- Bumper of an indoor toy quadcopter: it keeps four propellers off flat walls and carries a roll-over dome.
- Datum: craft centre at floor level, z up.
- Propellers: 35 mm across at (±20, ±20), blades between z 19 and 22.5.
- Round motor pods on the same axes, 8.0 mm across. Each joins a diagonal arm 9.5 mm wide, underside at z 8.6, its lower edges bevelled by 1.1 mm. A hollow leg 4 mm wide reaches 5 mm inward from the axis.
- A nib on each pod's outer side: 0.6 mm proud, 2.4 mm wide, flat top at z 14.2.
- 1.4 mm screws with 2.7 mm heads enter the arms from below, at radius 20.5 on the diagonals.
- Dome: 2.5 mm pegs at radius 51.2 on the diagonals, shoulders at z 25, barbs that catch under the guard at z 22.4.
- Fitted from below in one push.
- Plan limit 95 x 95 mm. Worst knock: 0.2 J, from a 1 m drop.
- 300,000 a year.

The piece must bend in a crash and spring back, so it is moulded in PA6.

One band, 0.85 mm thick and 2.1 mm high, runs round all four propellers in lobes of 21.4 mm radius joined by hollow waists. That is 82.8 mm across and about 55 % of the length of four full rings. Two struts a motor sweep out below the blades and up to the band. They are 2.2 mm wide with a rib on the inside, which stiffens them for little weight and still clears the tips by 2.3 mm.

At each pod a closed cup takes the arm in its bowl. Its bore is 0.5 mm longer along the arm, so the cup can move outward while its lip rides over the nib. A 0.7 mm tab then lies under the screw's head and locks it. A core pin that rises through the cup forms the underside of the lip, so no slide is needed. Sockets of 2.7 mm bore on the lobes take the dome's pegs.

The part in CadQuery (millimetres):

```python
"""Guard."""

import math
import cadquery as cq

MOTOR_PITCH = 40
ARM = MOTOR_PITCH / math.sqrt(2)
DRAFT, SHUT_DRAFT = 1, 3  # on walls, and where steel shuts on steel
PLAY = 0.1  # a side, between mouldings that clip together
ARM_HALF = 4.75
ARM_SHOULDER = 1  # here an arm steps in to the round of its pod, so that the guard's lip can slide up it
SCREW_AT = 20.5
SCREW_CLEAR_D = 1.6
KNEE = 9.7
ARM_FLOOR = 8.6
POD_R = 4
DUCT_W = 3.05
DUCT_REACH = 5
COLLAR_R = 4
NIB_R = 4.6
NIB_TOP = 14.2
BAND_R, BAND_T, BAND_Z, BAND_TOP, WAIST_R = 21.4, 0.85, 22.6, 24.7, 45
STRUT_ANGLE, STRUT_W, STRUT_T, STRUT_FLARE = 53, 2.2, 0.75, 1.1
STRUT_ROOT_Z, STRUT_KNEE_Z, STRUT_BEND = 13.1, 15.7, 4.4
STRUT_RIB_W, STRUT_RIB_H = 0.75, 0.55
CUP_R, CUP_Z, CUP_SHOULDER, CUP_TOP = 5.7, 7.9, 15, 16
BOWL_FOOT_R, BOWL_TOP, BOWL_BACK = 4.7, 10.8, 1.5  # the cup's round underside, which closes behind the pod
CUP_RIM = [(-6.6, ARM_FLOOR), (-5, 9.3), (-3.6, 10.1), (1.7, 14.4)]  # side profile of the cheeks along the arm
CUP_GIVE = NIB_R - COLLAR_R - PLAY  # how far a cup moves out on its struts as its lip rides over the nib
GATE_ROOM_W, GATE_ROOM_R = 1.6, 4.5  # two grooves in the sleeve clear the gate marks on the pod
TAB_ROOT, TAB_R = (-3.5, 3.9), 2  # the bowl runs out in a tab under the arm, which the arm's screw clamps
LUG_R, LUG_W, LUG_Z, LUG_TOP, LUG_ROUND, LUG_WINDOW_W, LUG_SILL = 6.9, 8.4, 9.6, 14.9, 0.4, 3.2, 11.3
SOCKET_AT, SOCKET_R, SOCKET_BACK, SOCKET_BORE_R, SOCKET_TOP, SOCKET_BLEND = 51.2, 2.1, 0.45, 1.35, 25, 1.2
ROTORS = [("front right", -45, 63, -1), ("rear right", 45, 156, 1), ("rear left", 135, 60, -1), ("front left", 225, 124, 1)]


def lean(height, angle=DRAFT):
    return height * math.tan(math.radians(angle))


def mirrored(profile):
    """A whole section from its right half, given as (half width, z) from the bottom up."""
    return list(profile) + [(-w, z) for w, z in reversed(profile)]


def turned(profile):
    """A solid of revolution about z from (radius, z), bottom to top."""
    section = [(0, profile[0][1]), *profile, (0, profile[-1][1])]
    return cq.Workplane("XZ").polyline(section).close().revolve(360, (0, 0, 0), (0, 1, 0))


def bar(profile, start, end):
    """A bar along x with the given half section."""
    return cq.Workplane("YZ", origin=(start, 0, 0)).polyline(mirrored(profile)).close().extrude(end - start)


def arm_end(profile, back):
    """A round end about z, whose sides run straight back along -x."""
    section = [(0, profile[0][1]), *profile, (0, profile[-1][1])]
    end = cq.Workplane("YZ").polyline(section).close().revolve(180, (0, 0, 0), (0, -1, 0))
    return end.union(bar(profile, -back, 0))


def slab(outline, half):
    """A side outline, extruded to both sides."""
    return cq.Workplane("XZ", origin=(0, half, 0)).polyline(outline).close().extrude(2 * half)


def drafted(width, length, radius, start, end, angle=DRAFT):
    """A block with round corners that narrows from height start toward height end."""
    inset = lean(abs(end - start), angle)
    along = bar([(length / 2, start), (length / 2 - inset, end)], -width, width)
    across = bar([(width / 2, start), (width / 2 - inset, end)], -length, length).rotate((0, 0, 0), (0, 0, 1), 90)
    return along.intersect(across).edges("not (|X or |Y)").fillet(radius)


def on_arms(piece, radius=ARM):
    """Four copies of a piece, one on each arm."""
    shape = piece.val()
    return cq.Workplane("XY").polarArray(radius, ROTORS[0][1], 360, 4).eachpoint(lambda place: shape.moved(place))


def band_outline(inset=0):
    """Four lobes round the propellers, joined by hollow waists."""
    half, lobe = MOTOR_PITCH / 2, BAND_R - inset
    turn = math.degrees(math.asin(half / (BAND_R + WAIST_R)))

    def on_lobe(angle, quarter):
        a, q = math.radians(angle), math.radians(quarter)
        x, y = half + lobe * math.cos(a), half + lobe * math.sin(a)
        return x * math.cos(q) - y * math.sin(q), x * math.sin(q) + y * math.cos(q)

    outline = cq.Workplane("XY", origin=(0, 0, BAND_Z)).moveTo(*on_lobe(-turn, 0))
    for quarter in range(0, 360, 90):
        outline = outline.threePointArc(on_lobe(45, quarter), on_lobe(90 + turn, quarter))
        outline = outline.radiusArc(on_lobe(-turn, quarter + 90), WAIST_R + inset)
    return outline.close()


def strut_line(out=0):
    """The inner face of a strut as (radius, z), or a line so far outside it: root, knee and top."""
    top = BAND_R - BAND_T - 0.1 + out
    knee = (top - lean(BAND_Z - STRUT_KNEE_Z, 2.5), STRUT_KNEE_Z - out * 0.85)
    return [(CUP_R - 0.5, STRUT_ROOT_Z - 0.2 - out), knee, (top, BAND_Z)]


def bend(line, radius):
    """The start, middle and end of the arc that rounds the knee of a line."""
    root, knee, top = (cq.Vector(*point) for point in line)
    down, up = (root - knee).normalized(), (top - knee).normalized()
    half = down.getAngle(up) / 2
    run = radius / math.tan(half)
    middle = knee + (down + up).normalized() * (radius / math.sin(half) - radius)
    return [(p.x, p.y) for p in (knee + down * run, middle, knee + up * run)]


def bent_slab(inner, inner_radius, outer, outer_radius, half, tip=()):
    """The space between two strut lines with round knees, extruded to both sides; tip is the outline between their tops."""
    start, middle, end = bend(inner, inner_radius)
    outline = (
        cq.Workplane("XZ", origin=(0, half, 0))
        .moveTo(*inner[0])
        .lineTo(*start)
        .threePointArc(middle, end)
        .lineTo(*inner[-1])
    )
    for point in (*tip, outer[-1]):
        outline = outline.lineTo(*point)
    start, middle, end = bend(outer, outer_radius)
    return outline.lineTo(*end).threePointArc(middle, start).lineTo(*outer[0]).close().extrude(2 * half)


def strut():
    """A flat that sweeps up from the cup to the band, with a rib along its inside."""
    inside, outside, crest = strut_line(), strut_line(STRUT_T), strut_line(-STRUT_RIB_H)
    flat = bent_slab(inside, STRUT_BEND, outside, STRUT_BEND + STRUT_T, STRUT_W)
    half = STRUT_W / 2
    foot, wide = half - lean(BAND_Z - CUP_Z, DRAFT * 0.6), half + STRUT_FLARE * 0.7
    front = (
        cq.Workplane("YZ")
        .moveTo(foot, CUP_Z)
        .lineTo(half, BAND_Z - STRUT_FLARE)
        .radiusArc((wide, BAND_Z), STRUT_FLARE * 1.1)
        .lineTo(-wide, BAND_Z)
        .radiusArc((-half, BAND_Z - STRUT_FLARE), STRUT_FLARE * 1.1)
        .lineTo(-foot, CUP_Z)
        .close()
        .extrude(2 * BAND_R)
    )
    buried = strut_line(STRUT_T / 2)
    tip = [(crest[-1][0] + 0.2, BAND_TOP - 0.8), (buried[-1][0], BAND_TOP - 0.2)]
    rib = bent_slab(crest, STRUT_BEND - STRUT_RIB_H, buried, STRUT_BEND + STRUT_T / 2, STRUT_RIB_W / 2, tip)
    return flat.intersect(front).union(rib)


def cup_seat():
    """The inner half of a cup, open to the top: it follows the arm's side, the bevel under it and its floor."""
    half, end = ARM_HALF + PLAY, ARM_SHOULDER + PLAY
    room = arm_end([(half - 0.05 - (KNEE - ARM_FLOOR), ARM_FLOOR), (half - 0.05, KNEE), (half + 0.1, CUP_TOP + 1)], ARM / 2)
    side = [(-ARM, ARM_FLOOR), (end, ARM_FLOOR), (end + lean(CUP_TOP - CUP_Z, SHUT_DRAFT), CUP_TOP + 1), (-ARM, CUP_TOP + 1)]
    return room.intersect(slab(side, CUP_R))


def cup_bore():
    """All that is hollow in a cup and open to the bottom: the sleeve round the pod, the slot for its duct, and a channel for the nib."""
    half, lip = COLLAR_R + PLAY, NIB_TOP + PLAY
    sleeve = arm_end([(half + lean(lip - CUP_Z), CUP_Z), (half, lip)], CUP_GIVE / 2)
    room = sleeve.union(sleeve.mirror("YZ", (-CUP_GIVE / 2, 0, 0)))
    reach = DUCT_REACH + CUP_GIVE + PLAY
    duct = drafted(reach, DUCT_W + 2 * (lean(ARM_FLOOR, SHUT_DRAFT) + PLAY), 0.9, CUP_Z, KNEE)
    room = room.union(duct.translate((-reach / 2, 0, 0)))
    wider = 2 * lean(lip - CUP_Z, DRAFT * 0.6)
    gate = drafted(1 + wider, GATE_ROOM_W + wider, 0.4, CUP_Z, lip, DRAFT * 0.6).translate((GATE_ROOM_R - 0.5, 0, 0))
    for angle in (-45, 45):
        room = room.union(gate.rotate((0, 0, 0), (0, 0, 1), angle))
    channel = bar([(LUG_WINDOW_W / 2 + 0.1, CUP_Z), (LUG_WINDOW_W / 2 - 0.1, lip)], POD_R - 1, LUG_R)
    channel = channel.intersect(slab([(0, CUP_Z), (CUP_R + 0.25, CUP_Z), (CUP_R - 0.1, lip), (0, lip)], CUP_R))
    return room.union(channel)


def lug_window():
    return bar([(LUG_WINDOW_W / 2, LUG_SILL), (LUG_WINDOW_W / 2 + 0.2, CUP_TOP + 1)], CUP_R - 0.4, LUG_R + 1)


def bowl():
    """The outside of a cup, before its rim is cut."""
    front = (
        cq.Workplane("YZ")
        .moveTo(0, CUP_TOP)
        .lineTo(COLLAR_R, CUP_TOP)
        .lineTo(ARM_HALF + 0.2, CUP_TOP - 0.3)
        .lineTo(CUP_R - 0.1, CUP_SHOULDER)
        .lineTo(CUP_R, STRUT_ROOT_Z)
        .lineTo(CUP_R - lean(STRUT_ROOT_Z - BOWL_TOP), BOWL_TOP)
        .tangentArcPoint((BOWL_FOOT_R, CUP_Z), relative=False)
        .lineTo(0, CUP_Z)
        .close()
        .revolve(180, (0, 0, 0), (0, -1, 0))
    )
    solid = front.faces("<X").wires().toPending().extrude(-BOWL_BACK / 2)
    return solid.union(solid.mirror("YZ", (-BOWL_BACK / 2, 0, 0)))


def lug():
    top, foot = (lean(abs(z - STRUT_ROOT_Z), 2 * DRAFT) for z in (LUG_TOP, LUG_Z))
    block = turned([(LUG_R - foot, LUG_Z), (LUG_R, STRUT_ROOT_Z), (LUG_R - top, LUG_TOP)]).rotate((0, 0, 0), (0, 0, 1), 180)
    sides = bar([(LUG_W / 2 - foot, LUG_Z), (LUG_W / 2, STRUT_ROOT_Z), (LUG_W / 2 - top, LUG_TOP)], POD_R - 1, LUG_R + 1)
    return (
        block.intersect(sides)
        .edges()
        .filter(lambda e: e.Center().x > CUP_R - 1 and e.BoundingBox().zlen > 1)
        .fillet(1.5 * LUG_ROUND)
        .faces(">Z")
        .edges()
        .filter(lambda e: e.Center().x > POD_R)
        .fillet(LUG_ROUND)
    )


def cup():
    """A closed ring round the pod. The arm lies in its bowl, its lip is over the nib, and its tab is under the screw's head."""
    screw, (root, wide) = SCREW_AT - ARM, TAB_ROOT
    side = [(CUP_RIM[0][0], CUP_Z), (LUG_R, CUP_Z), (LUG_R, CUP_TOP), (CUP_RIM[-1][0] + 0.4, CUP_TOP), *reversed(CUP_RIM)]
    tab = (
        cq.Workplane("XY", origin=(0, 0, CUP_Z))
        .moveTo(root, wide)
        .lineTo(screw, TAB_R)
        .threePointArc((screw - TAB_R, 0), (screw, -TAB_R))
        .lineTo(root, -wide)
        .close()
        .moveTo(screw, 0)
        .circle(SCREW_CLEAR_D / 2)
        .extrude(ARM_FLOOR - CUP_Z)
    )
    return (
        bowl()
        .intersect(slab(side, CUP_R + 1))
        .union(lug())
        .union(tab)
        .cut(cup_seat())
        .cut(cup_bore())
        .cut(lug_window())
        .cut(turned([(COLLAR_R + PLAY, NIB_TOP + PLAY), (COLLAR_R + PLAY, CUP_TOP - 0.5), (COLLAR_R + 0.35, CUP_TOP)]))
    )


def socket_blends():
    """Fillets between a socket and the outside of the band."""
    socket = SOCKET_AT - ARM

    def disc(radius, x=0):
        return cq.Workplane("XY", origin=(x, 0, BAND_Z)).circle(radius).extrude(BAND_TOP - BAND_Z - 0.3)

    return (
        disc(BAND_R - 0.1)
        .union(disc(SOCKET_R - 0.15, socket))
        .edges("|Z")
        .filter(lambda e: abs(e.Center().y) > 0.5)
        .fillet(SOCKET_BLEND)
        .cut(disc(BAND_R - BAND_T / 2))
        .intersect(disc(2 * SOCKET_R, socket))
    )


def make_guard():
    corner = cup()
    for angle in (-STRUT_ANGLE, STRUT_ANGLE):
        corner = corner.union(strut().rotate((0, 0, 0), (0, 0, 1), angle))
    corner = corner.union(socket_blends())
    band = (
        band_outline()
        .extrude(BAND_TOP - BAND_Z)
        .cut(band_outline(BAND_T).extrude(BAND_TOP - BAND_Z))
        .faces(">Z")
        .edges()
        .fillet(0.25)
    )
    socket = (
        cq.Workplane("XY", origin=(-SOCKET_BACK / 2, 0, BAND_Z))
        .slot2D(SOCKET_BACK + 2 * SOCKET_R, 2 * SOCKET_R)
        .extrude(SOCKET_TOP - BAND_Z, taper=DRAFT)
    )
    bore = turned([(SOCKET_BORE_R, BAND_Z), (SOCKET_BORE_R, SOCKET_TOP - 0.4), (SOCKET_BORE_R + 0.2, SOCKET_TOP)])
    return band.union(on_arms(corner)).union(on_arms(socket, SOCKET_AT)).cut(on_arms(bore, SOCKET_AT))


result = make_guard()
```
